Hard inner part of a hand press's grip; a soft pad is moulded over its back and upper flanks afterwards. Datum: handle pivot; x along the handle, y outward.

- It slides over two steel walls from their free end at x 128. Their outer faces are 11 mm apart and they span y 7 to 17, deepening to y 24 at x 37. At x 90, y 12 a pin's head, 3.5 mm across, stands 0.35 mm proud of each outer face.
- Each wall has a barb on its inner edge, x 48.2 to 57, down to y 5.1, square on the pivot side. The grip must snap on for good and not rattle.
- A strut 5.6 mm wide comes out through the inner side, anywhere up to x 100.
- Pad: 1 to 2 mm thick, ending flush at a step.
- Hand force 235 N, outdoors. The same piece fits both handles.
- 40,000 a year.

Polypropylene gives enough to ride over the barbs, shrugs off water and bonds with a soft thermoplastic rubber pad. At this volume it is injection moulded.

The pocket is formed by one long core, which needs draft, 0.55° a side. That alone would leave the walls loose toward the mouth. So four ribs run the length of the pocket with their crests parallel, 0.03 mm off the steel each side.

These steady it sideways only. The pocket's inner side is drafted too, and lies 0.7 mm clear of the walls beside the notch. Left plain, it would let the mouth lift about 0.9 mm outward, and with a notch to x 57.5 the grip would slide about 1.4 mm along the handle before the notch's far edge met the barbs' ramps. So two more ribs, 1.5 mm wide, stand on the inner side, one under the middle of each wall, from the notch to x 125 with their crests at y 6.97; and the notch ends at x 57.2, where the ribs' ends meet the foot of the ramps. That leaves about 0.04 mm of lift at the mouth and 0.2 mm of slide, 0.1 mm each way.

A notch on the inner side takes the barbs, which hook about 0.8 mm behind its edge. From the mouth to x 112.5 a 6 mm slot passes the strut. A second, short core makes both.

Outside it is D-shaped, about 110 mm long and 17 to 18 mm thick over most of its length, with a slanted mouth and a crowned end. The back is set in by 1.8 mm and the flanks by 1.1 mm where the pad goes, up to a curved step.

CAD program (FreeCAD, mm):

```python
"""Grip."""

import FreeCAD as App
import Part
from FreeCAD import Vector
from math import radians, tan, sin

WALL_T = 2
WALL_GAP = 7
WALL_IN, WALL_OUT, WALL_END = 7, 17, 128  # the stretch under the grip
BARB_X0, BARB_X1, BARB_Y = 48.2, 57, 5.1
GRIP_X0, GRIP_STEP, GRIP_IN, GRIP_DRAFT = 29, 8, 4, 1.5
GRIP_ROWS = [(28.5, 9, 3), (29.8, 9, 3.5), (27.5, 8.9, 5), (24, 8.8, 5.5), (22.7, 8.7, 5.5), (22.7, 8.7, 5.5),
             (23, 8.7, 5.5), (23.2, 8.7, 5.5), (23.4, 8.7, 5.5), (23.5, 8.7, 5.5), (23.5, 8.7, 5.5), (23.3, 8.7, 5.5),
             (22.7, 8.6, 5.5), (21.2, 8.5, 5.5), (17.5, 8.1, 5.5)]
GRIP_MOUTH, GRIP_TAIL, TAIL_R, GRIP_RIM = [(40.5, 3), (35.5, 17), (29.2, 31)], (140.8, 9), 70, 1.5
PAD_EDGE = [(44.5, 32), (42.8, 24), (42.3, 16), (45.5, 11.6), (51, 14.3), (58, 16.6), (75, 16.8), (100, 15.3), (116, 17.2), (127, 20.1), (134, 23)]
PAD_TOP, PAD_BACK, PAD_DRAFT = 1.1, 1.8, 0.001  # thickness of the pad, and how its edge opens
ROOM_END, ROOM_DRAFT = 137.5, 0.55
GRIP_RIBS, GRIP_RIB_R = (8.6, 15.2), 1.2  # steady the grip on the handle's walls
INNER_RIB_W = 1.5  # ribs under the walls' inner edges, which keep the mouth from lifting
SLOT_END, SLOT_W = 112.5, 6

YZ = App.Rotation(Vector(1, 1, 1), 120)  # turns x to y, y to z and z to x


def outline(corners):
    """A polygon with rounded corners."""
    points = [Vector(*c[:2]) for c in corners]
    edges = []
    last = points[0]
    for i in range(1, len(corners)):
        corner, radius = points[i], corners[i][2:]
        if radius:
            r = radius[0]
            before = (points[i - 1] - corner).normalize()
            after = (points[(i + 1) % len(points)] - corner).normalize()
            half = before.getAngle(after) / 2
            start = corner + before * (r / tan(half))
            middle = corner + (before + after).normalize() * (r / sin(half) - r)
            end = corner + after * (r / tan(half))
            edges.append(Part.LineSegment(last, start).toShape())
            edges.append(Part.Arc(start, middle, end).toShape())
            last = end
        else:
            edges.append(Part.LineSegment(last, corner).toShape())
            last = corner
    edges.append(Part.LineSegment(last, points[0]).toShape())
    return Part.Wire(edges)


def grip_loft(top=0, back=0):
    """The grip's D-shaped body, less so much on its flanks and its back."""
    sections = []
    for i, (out, half, r) in enumerate(GRIP_ROWS):
        y0, y1, z = GRIP_IN - back, out - back, half - top
        lean = z * tan(radians(GRIP_DRAFT))
        upper = [(y1 - lean, z, r - top), (y0 + lean, z, 1.6)]
        section = outline([(y1, 0), *upper, (y0, 0), *[(y, -z, r) for y, z, r in upper[::-1]]])
        section.Placement = App.Placement(Vector(GRIP_X0 + i * GRIP_STEP, 0, 0), YZ)
        sections.append(section)
    return Part.makeLoft(sections, True, False, False, 8)


def grip_body():
    # slanted mouth
    a, b, c = [Vector(x, y, -10) for x, y in GRIP_MOUTH]
    sides = Part.makePolygon([c, Vector(20, c.y, -10), Vector(20, a.y, -10), a])
    mouth = Part.Face(Part.Wire([Part.Arc(a, b, c).toShape(), *sides.Edges])).extrude(Vector(0, 0, 20))

    # crowned tail
    tail = Part.makeSphere(TAIL_R)
    tail.Placement = App.Placement(
        Vector(GRIP_TAIL[0] - TAIL_R, GRIP_TAIL[1], 0), App.Rotation(Vector(0, 0, 1), 90)
    )

    body = grip_loft().cut(mouth).common(tail)
    faces = sorted(body.Faces, key=lambda face: face.CenterOfMass.x)
    return body.makeFillet(GRIP_RIM, faces[0].Edges + faces[-1].Edges)


def pad_room():
    """All that lies outside the grip's core, within the pad's edge."""
    top = PAD_EDGE[0][1]
    sections = []
    for z in (-10, 0, 10):
        by = 1 + PAD_DRAFT * abs(z)
        edge = [Vector(90 + (x - 90) * by, top + (y - top) * by, z) for x, y in PAD_EDGE]
        curve = Part.BSplineCurve()
        curve.interpolate(edge)
        sides = Part.makePolygon([edge[-1], Vector(edge[-1].x, top, z), edge[0]])
        sections.append(Part.Wire([curve.toShape(), *sides.Edges]))
    return Part.makeLoft(sections, True, True).cut(grip_loft(PAD_TOP, PAD_BACK))


def grip_room():
    """The pocket for the handle, drafted toward its mouth."""
    half = lambda x: WALL_GAP / 2 + WALL_T + (WALL_END - x) * tan(radians(ROOM_DRAFT))
    profile = outline(
        [(20, BARB_Y + 0.5), (BARB_X0, BARB_Y + 0.8), (BARB_X1, WALL_IN - 0.7), (WALL_END, WALL_IN), (ROOM_END, WALL_IN + 0.1),
         (ROOM_END, 15), (WALL_END, WALL_OUT - 0.5), (100, WALL_OUT), (56, WALL_OUT + 0.5, 20), (38, 26, 10), (20, 26.5)],
    )
    profile.translate(Vector(0, 0, -10))
    room = Part.Face(profile).extrude(Vector(0, 0, 20))
    corners = [(20, -half(20)), (ROOM_END, -half(ROOM_END)), (ROOM_END, half(ROOM_END)), (20, half(20)), (20, -half(20))]
    width = Part.Face(Part.makePolygon([Vector(x, 30, z) for x, z in corners])).extrude(Vector(0, -60, 0))
    ribs = []
    for y in GRIP_RIBS:
        for side in (1, -1):
            rib = Part.makeCylinder(GRIP_RIB_R, ROOM_END)
            rib.Placement = App.Placement(Vector(0, y, side * (half(WALL_END) + 0.03 + GRIP_RIB_R)), YZ)
            ribs.append(rib)
    inner_ribs = [  # start within the notch, which trims them, and run out into the pocket's inner side
        Part.makeBox(
            WALL_END - BARB_X1 + 1, 2, INNER_RIB_W,
            Vector(BARB_X1 - 1, WALL_IN - 0.03 - 2, side * (WALL_GAP + WALL_T) / 2 - INNER_RIB_W / 2),
        )
        for side in (1, -1)
    ]
    return room.common(width).cut(ribs + inner_ribs)


def grip_slot():
    """The slot for the strut, and the notch that the walls' barbs snap into."""
    y0 = WALL_IN + 0.1 - 20
    slot = Part.makeBox(SLOT_END - 20, 20, SLOT_W, Vector(20, y0, -SLOT_W / 2))
    slot = slot.makeFillet(2, [e for e in slot.Edges if abs(e.tangentAt(e.FirstParameter).y) > 0.99])
    notch_w = WALL_GAP + 2 * WALL_T + 0.2
    notch = Part.makeBox(BARB_X1 - BARB_X0 + 0.3, 20, notch_w, Vector(BARB_X0 - 0.1, y0, -notch_w / 2))
    return slot.fuse(notch).removeSplitter()


grip = grip_body()
for cut in (pad_room(), grip_room(), grip_slot()):
    grip = grip.cut(cut)

result = grip
Part.show(result)
```
